A robot arm's main axes each end in a large gear wheel that turns the output shaft. Design this wheel. Lengths count from the shaft's seating face.

- Shaft: flange 126 mm across with ten M16 threads on a 100 mm circle, then a 72 mm pilot 20 mm long. The screws are tightened to 120 kN each, and their heads are 24 mm wide and 16 mm high.
- Driving pinion: 13 teeth, module 4, 25° pressure angle, profile shift +0.3, from -2 to 44 mm, at 170 mm centres. Ratio 72:13.
- Torque on the wheel: 2,050 N m continuous, 5,000 N m peak, both ways, at up to 25 rpm.
- Tooth flanks can't be ground after hardening; 0.08 mm of play in the mesh is accepted.
- Room: 300 mm diameter, 46 mm long from the seating face. It runs in oil.
- 1,800 a year.

The centres suit 85 teeth of module 4, so the wheel has 72, with a shift of -0.3 to answer the pinion's. At 5,000 N m the teeth carry 5,000 / 0.144 = 34.7 kN. Over a face of 42 mm that is a nominal 207 MPa before the form factor, which calls for case-hardened 16MnCr5. The pinion overlaps the face by 2 mm at each end.

The blank is turned, drilled and hobbed. After hardening only the 72 mm bore is ground, true to the teeth, because the flanks stay as they are. Each tooth is thinned by 0.04 mm, half of the mesh's play.

Torque passes by friction under the ten screws: 10 × 120 kN × 0.05 m × 0.15 = 9 kN m with dry faces. So the seating faces are left bare and degreased, and a bead of sealant round them keeps the oil out. Should oil get in, friction falls to about 0.10 and the grip to 6 kN m, still above the peak of 5 kN m. The web is 20 mm thick, as long as the pilot. A recess 250 mm wide and 22 mm deep sinks the screw heads and lightens the wheel, and leaves a rim of 12.8 mm under the tooth roots.

CAD program (build123d, mm):

```python
"""Output wheel. The shaft's seating face is at z = 202, and the wheel rises from it toward +z."""

import math
from collections import namedtuple
from build123d import *

STOCK = 3  # on the machined faces of castings
LEAD_IN = 0.6
SPUR_BACKLASH, BEVEL_BACKLASH = {1.25: 0.04, 1.5: 0.04, 2: 0.05, 2.5: 0.06, 4: 0.08}, 0.05  # of a mesh, by module
PITCH = {3: 0.5, 4: 0.7, 5: 0.8, 6: 1, 8: 1.25, 10: 1.5, 12: 1.75, 16: 2, 20: 2.5}
Cut = namedtuple("Cut", "kind name way level spots d depth pitch swing broken", defaults=(0, 0, 0, 0, False))
Turned = namedtuple("Turned", "start outer bore", defaults=((),))
Spur = namedtuple("Spur", "module teeth start end shift pressure", defaults=(0, 20))
Bevel = namedtuple("Bevel", "module teeth mate face shift pressure", defaults=(20,))  # straight teeth, with the apex at z = 0


def polar(radius, angle, about=(0, 0)):
    return about[0] + radius * math.cos(math.radians(angle)), about[1] + radius * math.sin(math.radians(angle))


def circle_of(count, diameter, first=0, about=(0, 0)):
    return [polar(diameter / 2, first + 360 * k / count, about) for k in range(count)]


def heading(a, b):
    return math.degrees(math.atan2(b[1] - a[1], b[0] - a[0]))


def tip(gear):
    return gear.module * (gear.teeth + 2 + 2 * gear.shift)


def thinning(gear):
    """What each tooth gives to the play of its mesh."""
    return (BEVEL_BACKLASH if isinstance(gear, Bevel) else SPUR_BACKLASH[gear.module]) / 2


OUTPUT_GEAR = Spur(4, 72, 202, 244, -0.3, 25)
HUB_BOLTS = circle_of(10, 100)
WHEEL_WEB = 222
OUTPUT_WHEEL = Turned(OUTPUT_GEAR.start, [(tip(OUTPUT_GEAR), OUTPUT_GEAR.end)], [(72, WHEEL_WEB), (250, OUTPUT_GEAR.end)])
WHEEL_HOLES = Cut("drill", "wheel screws", "+Z", WHEEL_WEB, HUB_BOLTS, 17.5, 21)
WAYS = {sign + name: axis.direction * (1 if sign == "+" else -1) for sign in "+-" for name, axis in zip("XYZ", (Axis.X, Axis.Y, Axis.Z))}


def plane(axis, level):
    """The sketch plane across an axis: its u and v are the other two coordinates, in order."""
    return {"X": Plane.YZ.offset(level), "Y": Plane.XZ.offset(-level), "Z": Plane.XY.offset(level)}[axis]


def mouths(cut):
    """A place at the mouth of each of a feature's holes, with z pointing out."""
    return [Rot(0, -cut.swing, 0) * Plane(plane(cut.way[1], cut.level).from_local_coords(spot[:2]), z_dir=WAYS[cut.way]).location for spot in cut.spots]


def outline(corners):
    """The face inside a belt drawn anticlockwise round circles (u, v, radius)."""
    if len(corners) == 1:
        return Face(Wire.make_circle(corners[0][2], Plane((*corners[0][:2], 0))))
    pairs = list(zip(corners, corners[1:] + corners))
    normals = [heading(a, b) - math.degrees(math.acos((a[2] - b[2]) / math.dist(a[:2], b[:2]))) for a, b in pairs]
    edges = []
    for (a, b), before, after in zip(pairs, normals[-1:] + normals, normals):
        turn = (after - before) % 360 - 360 * (a[2] < 0)
        edges.append(Edge.make_three_point_arc(*(polar(a[2], before + turn * k / 2, a) for k in range(3))))
        edges.append(Edge.make_line(polar(a[2], after, a), polar(b[2], after, b)))
    return Face(Wire(edges))


def prism(corners, axis, start, end):
    return Solid.extrude(plane(axis, start) * outline(corners), WAYS["+" + axis] * (end - start))


def contour(start, steps):
    points, z = [], start
    for *diameters, end in steps:
        points += [(diameters[0] / 2, z), (diameters[-1] / 2, end)]
        z = end
    return points


def half_section(piece, lead_in=LEAD_IN):
    """A turned piece's outline as (radius, z), with a lead-in on every square outer corner."""
    outer, bore = contour(piece.start, piece.outer), contour(piece.start, piece.bore)
    if not bore or bore[-1][1] < outer[-1][1]:
        bore += [(0, bore[-1][1] if bore else piece.start), (0, outer[-1][1])]
    ring = [Vector(p) for p in outer + bore[::-1]]
    ring = [p for p, q in zip(ring, ring[1:] + ring) if (p - q).length > 1e-6]
    points = []
    for a, p, b in zip(ring[-1:] + ring, ring, ring[1:] + ring):
        arrive, leave, shortest = (p - a).normalized(), (b - p).normalized(), min((p - a).length, (b - p).length)
        size = min(lead_in, 0.3 * shortest)
        points += [p - arrive * size, p + leave * size] if p.X and size > 0.25 and arrive.cross(leave).Z > 0.999 else [p]
    return [(p.X, p.Y) for p in points]


def turned(piece, lead_in=LEAD_IN):
    return Face(Wire.make_polygon([(r, 0, z) for r, z in half_section(piece, lead_in)])).rotate(Axis.Z, 97)


def pilot_hole(cut):
    """Diameter and depth of the drilled hole under a thread or a reamed hole."""
    pitch = cut.pitch or PITCH.get(cut.d)
    return (round(cut.d - pitch, 1), cut.depth + 2.5 * pitch) if cut.kind == "tap" else (cut.d - 0.15 - 0.1 * (cut.d > 13), cut.depth + 0.6) if cut.kind == "ream" else (cut.d, cut.depth)


def machine(*cuts):
    """Takes faces, seats and holes off the piece in hand."""
    tools = []
    for cut in cuts:
        r, deep = cut.d / 2, -cut.depth
        if cut.kind == "face":
            tools.append(prism(cut.spots, cut.way[1], cut.level, cut.level + (cut.depth or 2 * STOCK) * (1 if cut.way[0] == "+" else -1)))
            continue
        if cut.kind == "rim":
            points = [(r - 2 * LEAD_IN, LEAD_IN), (r, -LEAD_IN), (r, deep), (r + 40, deep), (r + 40, LEAD_IN)]
        elif cut.kind == "seat":
            points = [(0, 0.5), (r + LEAD_IN, 0.5), (r + LEAD_IN, 0), (r, -LEAD_IN), (r, deep), (0, deep)]
        elif cut.kind in ("tap", "ream"):
            core, depth = pilot_hole(cut)
            points = [(0, 0.5), (r, 0.5), *([(r, deep), (core / 2, deep)] if cut.kind == "tap" else [(r, -depth)]), (core / 2, -depth), (0, -depth - (0.3 if core > 20 else 0.18) * core)]
        else:
            points = [(0, 0.5), (r, 0.5), (r, deep), (0, deep)]
        if cut.broken:
            points[1:2] = [(r + LEAD_IN + 0.5, 0.5), (r, -LEAD_IN)]
        tool = Solid.revolve(Face(Wire.make_polygon([(0.6 * u, 0.8 * u, z) for u, z in points])), 360, Axis.Z)
        tools += [tool.moved(place) for place in mouths(cut)]
    add(tools, clean=False, mode=Mode.SUBTRACT)


def pitch_gap(gear):
    """Half the angle of the gap between two teeth on the pitch circle, in radians."""
    tooth = gear.module * (math.pi / 2 + 2 * gear.shift * math.tan(math.radians(gear.pressure))) - thinning(gear)
    return (math.pi - tooth / gear.module) / gear.teeth


def half_gap(gear, radius):
    """Half the angle of the gap between two involute teeth, at a radius."""
    pressure = math.radians(gear.pressure)
    here = math.acos(min(1, gear.module * gear.teeth / 2 * math.cos(pressure) / radius))
    return math.degrees(pitch_gap(gear) - math.tan(pressure) + pressure + math.tan(here) - here)


def tooth_gaps(gear):
    """What the hob takes from a spur gear's blank; a tooth stands on +x. One arc follows a large wheel's involute; a small one's takes a spline."""
    root, top = tip(gear) / 2 - 2.25 * gear.module, tip(gear) / 2 + 0.05 * gear.module
    base = gear.module * gear.teeth / 2 * math.cos(math.radians(gear.pressure))
    foot = base if base > root + 0.1 else root
    at = lambda r, k, side: (*polar(r, (k + 0.5) * 360 / gear.teeth + side * half_gap(gear, r)), gear.start)

    def flank(k, side):
        points = [at(foot + (top - foot) * (n / 6) ** 2, k, side) for n in range(7)]
        return Edge.make_spline(points) if gear.teeth < 60 else Edge.make_three_point_arc(points[0], points[4], points[6])

    edges = []
    for k in range(gear.teeth):
        floor = [at(r, k, side) for r, side in ((foot, -1), (root, -1), (root, 1), (foot, 1))]
        edges += [flank(k, -1), *(Edge.make_line(a, b) for a, b in zip(floor, floor[1:]) if a != b), flank(k, 1), Edge.make_line(at(top, k, 1), at(top, k + 1, -1))]
    return Face(Wire.make_circle(top + 2, Plane.XY.offset(gear.start)), [Wire(edges)])


def cut_teeth(gear):
    extrude(tooth_gaps(gear), gear.end - gear.start, dir=(0, 0, 1), clean=False, mode=Mode.SUBTRACT)


blank = OUTPUT_WHEEL
gear = OUTPUT_GEAR
holes = WHEEL_HOLES

with BuildPart() as wheel:
    revolve(turned(blank), Axis.Z)
    machine(holes)
    cut_teeth(gear)

result = wheel.part
```
